- A kicker's lever swings on two of these, one at each end of a cross-head that an air cylinder pulls.
- Datum: the end face of the cross-head's arm; distances run outward.
- Cross-head: aluminium, with a 7 mm bore 3 mm deep and an M4 thread beyond it.
- Lever side: steel, 6 mm thick, from 0.5 to 6.5 mm, with a 7 mm hole. It must stay free when the M4 screw is tight.
- Motion: 28° out and back at each kick, without regular oiling.
- Load: 94 N each while pulling; about 350 N each when a kick misses and is stopped.
- Needed: 60 a year.

The screw should clamp something solid while the lever turns freely round it. A sleeve does this if it is longer than the stack: 3 mm in the bore, 0.5 mm gap, 6 mm of lever and 0.5 mm to spare make 10 mm.

Its outside is 6.95 mm, which leaves 0.05 mm of play in the 7 mm holes. The 4.2 mm bore passes the M4 screw. Seated in the cross-head, the sleeve takes the side load, so the screw's thread does not.

At 350 N the pressure in the lever is 350 / (6.95 × 6) = 8.4 MPa. The load acts 3.5 mm from the seat and bends the sleeve to about 43 MPa. Phosphor bronze carries both and runs against steel with little lubrication. The sleeve is turned from bar, parted and faced to length, with a small chamfer at one end.

The model, in OpenSCAD:

```openscad
// Trunnion sleeve. z = 0 is its inner end, at the bottom of the bore, 3 mm inside the arm's end face; z points outward.

$fn = 96;

HEAD_HALF = 33;
LEVER_HALF = 39.5;
TRUNNION_D = 7;
TRUNNION_SEAT = 3;  // the sleeves sit in bores of the cross head
TRUNNION_L = TRUNNION_SEAT + LEVER_HALF - HEAD_HALF + 0.5;
SLEEVE_BORE = 4.2;

// The half section of a round piece from its corners (diameter, z), turned about z.
module turned(profile) {
    rotate_extrude()
        polygon([for (c = profile) [c[0] / 2, c[1]]]);
}

function pin_profile(d, length) = [[d - 0.6, length], [d, length - 0.3], [d, 0]];

TRUNNION_OUTSIDE = pin_profile(TRUNNION_D - 0.05, TRUNNION_L);

turned(concat([[SLEEVE_BORE, TRUNNION_L]], TRUNNION_OUTSIDE, [[SLEEVE_BORE, 0]]));
```
